- Shields the top and front of a finned 22 kW motor on a wire saw from slurry and knocks.
- Datum: the motor's axis and the machine's centreline. The axis lies across the machine.
- Fins reach a radius of 131 mm, and cooling air runs along them.
- Four M6 bosses, 50 mm right and 38 mm left of the centreline: two face up, 44 mm behind the axis and 160 above; two face forward, 140 ahead and level with it.
- A terminal box behind the motor rises 52 mm above the axis.
- On the right, a moving arm's face is 110 mm from the centreline.
- A socket 34 mm across must reach a bolt 112 mm behind the axis and 195 above, coming from the left.
- An earth lead from the terminal box must bond it, at an M6 stud under the top, 90 mm behind the axis and 85 left of the centreline.
- Depots replace it when bent.
- 120 a year.

A bent cover should be cheap to replace, so this is one strip of 2 mm DC01, laser-cut, folded four times and powder-coated. It has no welded corners.

Five flats follow the motor from the rear, over the top and down the front. On the three front flats the sheet stays about 9 mm off the fins, so air still passes along them. The top flat lies on the upper bosses, 162 mm above the axis at its outer skin. That leaves 16 mm below the socket that reaches the arm's bolt.

The strip is 200 mm wide, from 92 mm right to 108 mm left of the centreline, and stops 18 mm short of the arm. Its rear edge ends 84 mm above the axis, over the terminal box and clear of it. Four 6.6 mm holes match the bosses, so four screws release it; its earth lead then comes off a stud inside. That M6 stud is a bought part, welded under the top flat before coating and masked; the program leaves it out. Both ends stay open for the air.

CAD program (CadQuery, mm):

```python
"""Motor cover. x runs forward, y to the left and z up; the motor's axis lies at x = 880, z = 506, and the machine's centreline at y = 0."""

import cadquery as cq

SHEET = 2
CLEAR = {3: 3.4, 4: 4.5, 5: 5.5, 6: 6.6, 8: 9, 10: 11, 12: 13, 16: 17.5}
DECK_Z = 346
MOTOR_H = 160
HEAD_Z = DECK_Z + MOTOR_H
COVER = [(738, 590), (765, 668), (851, 668), (975, 623), (1022, 545), (1022, 470)]
COVER_Y, COVER_SCREW_X, COVER_SCREW_Y = (-92, 108), 836, (-50, 38)


def inner_skin(points, t):
    """The points of the sheet's inner skin, t to the right of the outer one."""
    normals = [cq.Vector(b[1] - a[1], a[0] - b[0]).normalized() for a, b in zip(points, points[1:])]
    inner = []
    for p, m, n in zip(points, normals[:1] + normals, normals + normals[-1:]):
        q = cq.Vector(*p) + (m + n) * (t / (1 + m.dot(n)))
        inner.append((q.x, q.y))
    return inner


def round_bends(body, corners, radius):
    """Round the edges that run along y through the corners."""
    y = sum(COVER_Y) / 2
    edges = [body.edges(cq.selectors.NearestToPointSelector((x, y, z))).val() for x, z in corners]
    return body.newObject(edges).fillet(radius)


inside = inner_skin(COVER, SHEET)

# Bent sheet with an inside radius of SHEET
cover = (
    cq.Workplane("XZ", origin=(0, COVER_Y[0], 0))
    .polyline(COVER + inside[::-1])
    .close()
    .extrude(COVER_Y[0] - COVER_Y[1])
)
cover = round_bends(cover, COVER[1:-1], 2 * SHEET)
cover = round_bends(cover, inside[1:-1], SHEET)

top_holes = (
    cq.Workplane("XY", origin=(0, 0, COVER[1][1] + 1))
    .pushPoints([(COVER_SCREW_X, y) for y in COVER_SCREW_Y])
    .circle(CLEAR[6] / 2)
    .extrude(-13)
)
front_holes = (
    cq.Workplane("YZ", origin=(COVER[-1][0] + 1, 0, 0))
    .pushPoints([(y, HEAD_Z) for y in COVER_SCREW_Y])
    .circle(CLEAR[6] / 2)
    .extrude(-13)
)

result = cover.cut(top_holes).cut(front_holes)
```
